Two meter terminals on a transformer need a cover that inspectors can see through and seal, V-0, 50,000 a year. Heights are in mm above the platform it stands on, 58 x 32.

A block 27 wide, 29 deep and 3 high stands in the middle. The terminal screws are 21 to either side, with heads up to 10.5 high over a wire. Wires 4.2 thick come from front or rear, and ring lugs from the two ends.

A central M3 screw holds the cover. Below its 6 mm head it is 9.5 long, threaded over the last 4.5, with a 2.675 shank above. Its nut lies from -1.6 to 0.8. Once out of the nut, the screw must stay with the cover. The sealing wire, up to 1 thick, passes through the head 2.2 above its seat and must be tied to the cover. Keep everything below 15.

Clear, flame-retardant polycarbonate, injection moulded in a polished tool, lets the connections be seen. Walls are 1.2 mm.

Two hoods 12.5 mm high clear the screw heads. Between them a bridge at 6.8 mm carries the sealing screw, and a boss under it rests on the block. The skirt fits round the block with about 0.3 mm a side front and rear, so one screw is enough to stop the cover turning.

The bridge's hole is 2.75 mm. The thread is driven through once and then can't fall back. The screw leaves its nut after 3.5 mm and its thread meets the bridge after 3.8 mm.

Two ribs cross the valley, with 1.6 mm holes for the sealing wire; side pins in the mould form them. Arched notches, 5 mm wide at the sides and 7.5 mm at the ends, open downward, so they need no slides of their own. A wire beside its screw must run slightly askew to pass the side notch.

The part in CadQuery (millimetres):

```python
"""Cover."""

import cadquery as cq

PLATFORM = (58, 32)
BLOCK_H = 3
M3_CLEAR = 3.4
TERMINAL_X = 21
COVER_H, COVER_WALL, COVER_R, COVER_DRAFT = 12.5, 1.2, 1.5, 1
BRIDGE_H, VALLEY_FLOOR, VALLEY_MOUTH = 6.8, 20.5, 23
RIB_Y, RIB_T, RIB_H, RIB_FLAT, RIB_RISE = 11.5, 1.2, 10.4, 15, 1.2
SEAL_D, SEAL_H = 1.6, 8.4
SIDE_NOTCH, END_NOTCH = (5, 6), (7.5, 8.5)  # for a wire laid 14 degrees askew, and for a ring lug or an eye
HEAD_D = 6
CAPTIVE_D = 2.75  # the thread is screwed through this hole once, and the shank then runs free in it
SIDES = (1, -1)


def cover_form(inset):
    """Two hoods and the valley between them, as a solid that lies inset under the cover's skin."""
    valley = cq.Workplane("XZ").polyline([
        (-VALLEY_FLOOR / 2, BRIDGE_H), (VALLEY_FLOOR / 2, BRIDGE_H),
        (VALLEY_MOUTH / 2, COVER_H), (-VALLEY_MOUTH / 2, COVER_H),
    ]).close()
    if inset:
        valley = valley.offset2D(inset, "intersection")
    return (
        cq.Workplane("XY")
        .rect(*(size - 2 * inset for size in PLATFORM))
        .extrude(COVER_H - inset, taper=COVER_DRAFT)
        .cut(valley.extrude(PLATFORM[1], both=True))
        .edges("not <Z")
        .fillet(COVER_R - inset / 2)
    )


def cover_outside():
    # Two ribs across the valley, which rise toward the hoods
    dip = (
        cq.Sketch()
        .polygon([
            (-RIB_FLAT / 2, RIB_H), (RIB_FLAT / 2, RIB_H),
            (VALLEY_MOUTH / 2, RIB_H + RIB_RISE), (-VALLEY_MOUTH / 2, RIB_H + RIB_RISE),
            (-RIB_FLAT / 2, RIB_H),
        ])
        .vertices("<Y")
        .fillet(RIB_FLAT / 2)
        .reset()
    )
    ribs = (
        cq.Workplane("XY")
        .workplane(offset=BRIDGE_H)
        .pushPoints([(0, side * RIB_Y) for side in SIDES])
        .rect(VALLEY_MOUTH + COVER_WALL, RIB_T)
        .extrude(RIB_H + RIB_RISE - BRIDGE_H, taper=COVER_DRAFT)
        .cut(cq.Workplane("XZ").placeSketch(dip).extrude(PLATFORM[1], both=True))
    )
    return cover_form(0).union(ribs)


cover = cover_outside().cut(cover_form(COVER_WALL))

# boss under the screw
boss = (
    cq.Workplane("XY")
    .workplane(offset=BLOCK_H)
    .circle(HEAD_D / 2)
    .circle(M3_CLEAR / 2)
    .extrude(BRIDGE_H - COVER_WALL - BLOCK_H)
)
cover = cover.union(boss).cut(cq.Workplane("XY").circle(CAPTIVE_D / 2).extrude(COVER_H))

# Arched notches for the meter's wires
cover = cover.cut(
    cq.Workplane("XZ")
    .pushPoints([(side * TERMINAL_X, 0) for side in SIDES])
    .slot2D(2 * SIDE_NOTCH[1], SIDE_NOTCH[0], 90)
    .extrude(PLATFORM[1], both=True)
)
for side in SIDES:
    cover = cover.cut(
        cq.Workplane("YZ")
        .workplane(offset=side * PLATFORM[0] / 2)
        .slot2D(2 * END_NOTCH[1], END_NOTCH[0], 90)
        .extrude(2 * COVER_WALL, both=True)
    )

# Holes for the sealing wire
cover = cover.cut(
    cq.Workplane("XZ").center(0, SEAL_H).circle(SEAL_D / 2).extrude(PLATFORM[1], both=True)
)

result = cover
```
